- The end fitting of a patient hose, pushed onto a fixed port and held by a threaded collar.
- Datum: port axis; z 0 at the port's rim, positive toward the hose; mm.
- Port spigots end at z 0: waste 42 at (0, 11), air 21 at (0, −23.5), water 9 at (±18.5, −21). The cable spigot, 14 at (25.5, −7.5), ends at z −5. They stand in a barrel of 73 bore and 78 outside at its rim.
- Seals: O-rings of 2 cord, 37, 16 and 4 bore, on the spigots' ends.
- Collar: its shoulder has a 71.8 bore and pulls toward the port. Its inner thread, which passes over the cuff's flange, leaves 78.6 clear.
- Hose, to be bonded on: waste tube 37.5 bore; air tube 17 outside at (0, −22.5); water tubes 6 outside; sheath 63 outside. A cable plug, 9.5 with a flat, is pushed in.
- Load: 100 N sideways at z 57. Solids of 33 must pass.
- Yearly need: 3,000.

The hose's tubes and sheath are bonded, which rules out PP; ABS takes adhesive well. It is moulded, parted at the flange that the collar presses.

Sockets reach 12 mm down over the port's spigots, so the cuff is guided before its seals touch. Webs tie the sockets together. In the floor of each sealed socket lies a 1.5 mm deep groove. The 2 mm cord is squeezed by a quarter when the flange meets the port's rim, however hard the collar is turned.

Toward the hose, a 14 mm tail takes the waste tube and sleeves of equal length take the air and water tubes. Only 1.85 mm lies between the tail and the outer tube, so the waste tube's wall may be 1.8 mm at most. The waste way stays at 34 mm. A flat in the cable's sleeve holds the plug at the right angle.

The outer tube is 62 mm long overall and grips the sheath at its mouth. With 100 N acting 54 mm beyond the flange, its root sees about 0.4 MPa.

CAD program (build123d, mm):

```python
"""Hose cuff. The hose's end. Each socket but the wires' has an O-ring in a groove of its floor, which the collar draws onto the spigot's tip by a quarter.
The hose's waste tube is bonded over the tail, its air and water tubes into their sleeves, and its sheath into the mouth; the cable's plug is pushed in. The hose is left off.
The port's rim, z 0 in the brief, lies at z 109 here"""

import math
from build123d import *

UP = (0, 0, 1)
DOWN = (0, 0, -1)
SIDES = (1, -1)
CUT = Mode.SUBTRACT
WALL = 3
DEEP_DRAFT = 0.6
SMALL_TUBE = 6
PORT_LIP = 109
CUFF_MOUTH = 171
WASTE_WAY, AIR_WAY, WIRE_WAY = (0, 11, 34, 42), (0, -23.5, 14.4, 21), (25.5, -7.5, 9, 14)
WATER_WAYS = [(s * 18.5, -21, 2.6, 9) for s in SIDES]
SEALED_WAYS = [WASTE_WAY, AIR_WAY, *WATER_WAYS]
RING_GROOVE = 1.5
RING_INSET = 5
WASTE_TAIL = 37.5
AIR_SLEEVE = (0, -22.5, 17)
TAIL_L = 14
KEY_FLAT = 3.2


def at(x=0, y=0, z=0, way=UP):
    """A work plane that faces the given way; its x is the product's x, or y on a side face."""
    return Plane((x, y, z), x_dir=(0, 1, 0) if way[0] else (1, 0, 0), z_dir=way)


def outline(points, plane=Plane.XY):
    """A polygon of (x, y) or (x, y, corner radius)."""
    area = sum(a[0] * b[1] - a[1] * b[0] for a, b in zip(points, points[1:] + points[:1]))
    face = Face(Wire.make_polygon([p[:2] for p in (points if area > 0 else points[::-1])]))
    for x, y, r in (p for p in points if len(p) == 3):
        face = face.fillet_2d(r, [face.vertices().sort_by_distance((x, y, 0))[0]])
    return plane * face


def half_section(points):
    """The (radius, z) outline of a round piece."""
    return outline(points, Plane.XZ)


def turned(points, plane=Plane.XY):
    return plane * Solid.revolve(half_section(points), 360, Axis.Z)


def rod(d, h, plane=Plane.XY):
    return Solid.make_cylinder(d / 2, h, plane)


def post(d, h, plane=Plane.XY, draft=DEEP_DRAFT):
    """A round boss or core pin that narrows from its plane."""
    return Solid.make_cone(d / 2, d / 2 - slope(h, draft), h, plane)


def slope(h, draft=DEEP_DRAFT):
    return h * math.tan(math.radians(draft))


def wedge(plane, near, far, length):
    """A rib from the rectangle near (x0, x1, y0, y1) on its plane to the rectangle far."""
    x0, x1, y0, y1 = near
    frame = Plane(plane.from_local_coords((x0, y1, 0)), x_dir=plane.x_dir, z_dir=-plane.y_dir)
    return Solid.make_wedge(x1 - x0, length, y1 - y0, far[0] - x0, y1 - far[3], far[1] - x0, y1 - far[2], frame)


def rib(w, h, length, plane, draft=DEEP_DRAFT):
    """A rib that is w by h at its free edge and thickens toward its root."""
    g = slope(length, draft)
    return wedge(plane, (-w / 2, w / 2, -h / 2, h / 2), (-w / 2 - g, w / 2 + g, -h / 2 - g, h / 2 + g), length)


def key_flat(z0, z1, x=0, y=0, flat=KEY_FLAT):
    """The flat that clocks the cable's plug in its sleeve."""
    return wedge(at(x, y, z0), (-3.8, 3.8, flat, 5.5), (-3.8, 3.8, flat + slope(z1 - z0), 5.5), z1 - z0)


top, mouth = PORT_LIP + WALL, PORT_LIP - 12
sleeves = [AIR_SLEEVE, WIRE_WAY[:3]] + [(*way[:2], SMALL_TUBE) for way in WATER_WAYS]
chain = [WATER_WAYS[1], AIR_WAY, WATER_WAYS[0], WIRE_WAY, WASTE_WAY, AIR_WAY]  # neighbours, joined by webs
with BuildPart() as cuff:
    revolve(half_section([(0, PORT_LIP), (38.5, PORT_LIP), (38.5, top), (35.3, top), (34.6, CUFF_MOUTH, 2.2), (32.2, CUFF_MOUTH), (31.6, top), (0, top)]), Axis.Z)
    add([post(d + 3.4, PORT_LIP - mouth, at(x, y, PORT_LIP, DOWN)) for x, y, _, d in SEALED_WAYS + [WIRE_WAY]])
    for a, b in ((Vector(*a[:2]), Vector(*b[:2])) for a, b in zip(chain, chain[1:])):
        add(rib((b - a).length, 7, PORT_LIP - mouth, Plane((a + b) / 2 + (0, 0, mouth), x_dir=b - a, z_dir=UP)))
    add([post(WASTE_TAIL, TAIL_L, at(*WASTE_WAY[:2], top))] + [post(d + 3.6, TAIL_L, at(x, y, top)) for x, y, d in sleeves])
    add([post(WASTE_WAY[2] + 0.3, TAIL_L, at(*WASTE_WAY[:2], top + TAIL_L, DOWN))] + [post(d + 0.3, TAIL_L, at(x, y, top + TAIL_L, DOWN)) for x, y, d in sleeves], mode=CUT)
    for way in SEALED_WAYS + [WIRE_WAY]:
        x, y, bore, d = way
        r, lip = d / 2, (d - RING_INSET) / 2 + 0.1
        groove = [(r + 0.13, PORT_LIP + RING_GROOVE), (lip + 0.02, PORT_LIP + RING_GROOVE), (lip, PORT_LIP)] if way in SEALED_WAYS else [(r + 0.15, PORT_LIP)]
        inner = min(bore / 2, lip - 1) if way in SEALED_WAYS else bore / 2
        add(turned([(0, mouth), (r + 0.7, mouth), (r + 0.26, mouth + 1.2), *groove, (inner - 0.05, PORT_LIP), (inner, top), (0, top)], at(x, y)), mode=CUT)
    add(key_flat(PORT_LIP, top + TAIL_L, *WIRE_WAY[:2]) & rod(WIRE_WAY[2] + 1, CUFF_MOUTH, at(*WIRE_WAY[:2])))

result = cuff.part
```
